An electronics box has to ride on the turning head of a water monitor. You design what joins the two.

Datum: the middle of the top edge of the head's mounting pad, y across, z up. The pad is an upright flat, 40 mm wide and 52 mm high, with four M5 threads at y ±13, z −10 and −40. The box is 110 wide, 140 high and 56 deep and weighs about 1 kg. Its back spans z −4 to 136 and has four M4 threads at y ±48, z 3 and 129.

Above the pad, a round flange on the head comes to within 2 mm of the pad's plane, so nothing may stand back toward it in the middle. Expect shocks of 5 g, spray and outdoor use. One per robot, 60 a year.

Both faces are parallel, so a flat plate between them is enough, and its flat back stays clear of the flange.

I take 6 mm 6061-T6. At 5 g the box pulls with 50 N, 76 mm above the upper pad screws. That makes 3.8 N m, and across the plate at those holes about 10 MPa. The thickness is there for stiffness and for seating the screws.

The upper part matches the box's back, 110 × 140 mm with 7 mm corners, and supports it all over. Below, the plate narrows to 44 mm round the pad. The M5 heads sit under the box's lower edge, so the box comes off together with its plate by four screws.

It is laser cut, and the eight clearance holes, 5.5 and 4.5 mm, are drilled in a jig. Edges are tumbled before painting.

The model, in OpenSCAD:

```openscad
// Control plate, drawn lying flat: x is the brief's y, and y is its z. The face at z = 0 lies on the pad, and the box on the other.

$fn = 96;
eps = 0.01;

CLEAR = [[3, 3.4], [4, 4.5], [5, 5.5], [6, 6.6], [8, 9], [10, 11], [16, 18]];
PLATE = 6;
PAD_SCREWS = [for (y = [-13, 13], z = [-10, -40]) [y, z]];
CONTROL_BOX = [140, 110, 56];
CONTROL_Z = 66;
CONTROL_SCREWS = [for (x = [-63, 63], y = [-48, 48]) [x, y]];

y = CONTROL_BOX[1] / 2;
low = CONTROL_Z - CONTROL_BOX[0] / 2;
high = CONTROL_Z + CONTROL_BOX[0] / 2;

function xy(p) = [p[0], p[1]];
function unit(v) = v / norm(v);

// The points of an arc of radius r that rounds corner p.
function arc(before, p, after, r) =
    let (
        a = unit(before - p),
        b = unit(after - p),
        half = acos(a * b) / 2,
        centre = p + unit(a + b) * r / sin(half),
        start = p + a * r / tan(half) - centre,
        from = atan2(start[1], start[0]),
        turn = sign(cross(-a, b)) * (180 - 2 * half),
        steps = ceil($fn * abs(turn) / 360)
    )
    [for (i = [0 : steps]) centre + r * [cos(from + turn * i / steps), sin(from + turn * i / steps)]];

// A polygon; the third number rounds each corner.
module outline(corners) {
    n = len(corners);
    polygon([
        for (i = [0 : n - 1])
            each arc(xy(corners[(i + n - 1) % n]), xy(corners[i]), xy(corners[(i + 1) % n]), corners[i][2])
    ]);
}

module pierce(spots, d) {
    for (spot = spots)
        translate([spot[0], spot[1], -eps])
            cylinder(h = PLATE + 2 * eps, d = d);
}

difference() {
    linear_extrude(PLATE)
        outline([
            [-22, -49, 5], [22, -49, 5], [32, low - 8, 6], [y, low, 7],
            [y, high, 7], [-y, high, 7], [-y, low, 7], [-32, low - 8, 6]
        ]);
    pierce(PAD_SCREWS, lookup(5, CLEAR));
    pierce([for (s = CONTROL_SCREWS) [s[1], CONTROL_Z - s[0]]], lookup(4, CLEAR));
}
```
